A cable-chain tray runs along the side of a router bed on six brackets. Each bracket arm is an angle folded from 3 mm steel sheet. It needs an end that holds it firmly to the bed, through the bed's thin side skirt.

- z = 0 is the arm's top. The arm is 40 mm wide there, with an upright web along one edge down to z = -62.
- The arm starts 12 mm out from the skirt's surface.
- Behind the 1.5 mm skirt is a steel lug with two M6 threads on the arm's centre line, at z = -14 and -49.
- Load: tray, chain and a leaning hand, 300 N at 150 mm from the skirt.
- Brackets are taken off when the skirt has to come away.

That makes 240 a year, used indoors and painted.

300 N at 150 mm bends the joint with 45 N·m. Across a 40 mm wide foot with a 6.6 mm hole in it, 3 mm sheet would see 45,000 / (33.4 x 3² / 6) = 900 MPa and fold. At 12 mm thickness the same sum gives 56 MPa. So the foot is solid S235 flat bar, 40 x 12, which also fills the space between skirt and arm exactly.

It is sawn to 62 mm, the depth of the arm, so the arm's end can be welded to it along the top and down the web.

Two 6.6 mm holes take M6 screws at z = -14 and -49, with room for a key beside the web. The bracket comes off without disturbing the weld. Under load the foot pivots on its lower edge, 48 mm below the upper screw. That screw is pulled with about 940 N, or 47 MPa.

CAD program (build123d, mm):

```python
"""Bracket foot."""

from build123d import *

LEFT = (-1, 0, 0)
CUT = Mode.SUBTRACT
CLEAR = {3: 3.4, 4: 4.5, 5: 5.5, 6: 6.6, 8: 9, 10: 11, 12: 13.5}
SHEET = 1.5
LEG = 200
LEG_IN = 1350
LEG_OUT = LEG_IN + LEG
SKIRT_X = 1578
LUG = (SKIRT_X - SHEET - LEG_OUT, 20, 26)
LUG_LOW = 137
TRAY_Z = 186
BRACKET_W = 40
BRACKET_FOOT = 12
BRACKET_LOW = LUG_LOW - LUG[2] / 2 - TRAY_Z
BRACKET_ZS = (LUG_LOW, 172)


def on(way, level, points):
    """Places on the face that looks along way at that level; points give the two other coordinates in x, y, z order."""
    k = [abs(v) for v in way].index(1)
    return [Plane((*p[:k], level, *p[k:]), z_dir=way).location for p in points]


def block(xs, ys, zs, mode=Mode.ADD):
    with Locations((sum(xs) / 2, sum(ys) / 2, sum(zs) / 2)):
        Box(*(abs(b - a) for a, b in (xs, ys, zs)), mode=mode)


def about(size, middle=0):
    return (middle - size / 2, middle + size / 2)


def drill(places, d, depth):
    with Locations(places):
        Cylinder(d / 2, depth, align=(Align.CENTER, Align.CENTER, Align.MAX), mode=CUT)


with BuildPart() as p:
    block((0, BRACKET_FOOT), about(BRACKET_W), (BRACKET_LOW, 0))
    drill(on(LEFT, 0, [(0, z - TRAY_Z) for z in BRACKET_ZS]), CLEAR[6], BRACKET_FOOT)

result = p.part
```
